- Left half of a fork that holds a machine's console post to a flat steel column.
- Datum: on the face of the 1.5 mm steel sheet that covers the column, straight behind the post's axis, level with the post's lower end. The bracket's screws pass through this sheet into the column.
- The upright post is 48.3 mm thick. Its axis lies 57 mm in front of the face.
- A 22 mm cable hole in the column, 18 mm above the datum, must stay open.
- The right half of the fork fills the room beyond the middle.
- An operator leans with 300 N, 324 mm in front of the face. The console adds 150 N at 100 mm. Each half takes half of this.
- The post must come off without taking the bracket from the column.
- 300 a year.

The half load is (300 x 324 + 150 x 100) / 2 = 56 Nm at the column. An angle of 4 mm S235, laser-cut and folded once, takes it. One leg lies flat on the column's cover sheet. The other runs 70 mm forward along the post's side and touches it.

I make it 94 mm high, because height carries this moment. The forward leg sees only 9.5 MPa at the fold. The flat leg is the weak place: its upper M6 screw pulls with 56,000 / 80 = 700 N, 13 mm from the fold. Over some 30 mm of width that bends the 4 mm sheet to about 115 MPa, half its yield.

Two more M6 screws go sideways into the post, so it comes off by itself. A half-round notch in the flat leg leaves the cable hole free.

The model, in CadQuery:

```python
"""Left post bracket.

x runs from the post's axis, y and z from the machine's origin: the brief's datum lies at (0, -833, 810), and the front is toward -y.
The sizes and joints of hoods, head, conveyor, feeders and the like belong to the rest of the machine, and don't shape this piece."""

import cadquery as cq

CLEARANCE = 6.6
HALF_D = 833
POST_Y = -890
POST_D = 48.3
POST_Z = 810
T = 4
BRACKET_Z = (782, 876)


def make_post_bracket():
    """One half of the fork that holds the post."""
    inner_x, outer_x = -POST_D / 2, -POST_D / 2 - T
    front_y, back_y = POST_Y - 13, -HALF_D

    # Bent sheet
    part = (
        cq.Workplane("XY", origin=(0, 0, BRACKET_Z[0]))
        .polyline([
            (outer_x, front_y),
            (outer_x, back_y),
            (-0.25, back_y),
            (-0.25, back_y - T),
            (inner_x, back_y - T),
            (inner_x, front_y),
        ])
        .close()
        .extrude(BRACKET_Z[1] - BRACKET_Z[0])
    )
    part = part.edges("<X and >Y").fillet(2 * T)
    part = part.edges(
        cq.selectors.NearestToPointSelector((inner_x, back_y - T, sum(BRACKET_Z) / 2))
    ).fillet(T)

    # Fork screws, and half of the hole on the post's axis
    part = (
        part.copyWorkplane(cq.Workplane("XZ", origin=(0, back_y, 0)))
        .pushPoints([(-11, 793), (-11, 862)])
        .circle(CLEARANCE / 2)
        .cutThruAll()
    )
    part = (
        part.copyWorkplane(cq.Workplane("XZ", origin=(0, back_y, 0)))
        .center(0, POST_Z + 18)
        .circle(22 / 2)
        .cutThruAll()
    )

    # Post screws
    return (
        part.copyWorkplane(cq.Workplane("YZ", origin=(outer_x, 0, 0)))
        .pushPoints([(POST_Y, z) for z in (824, 862)])
        .circle(CLEARANCE / 2)
        .cutThruAll()
    )


result = make_post_bracket()
```
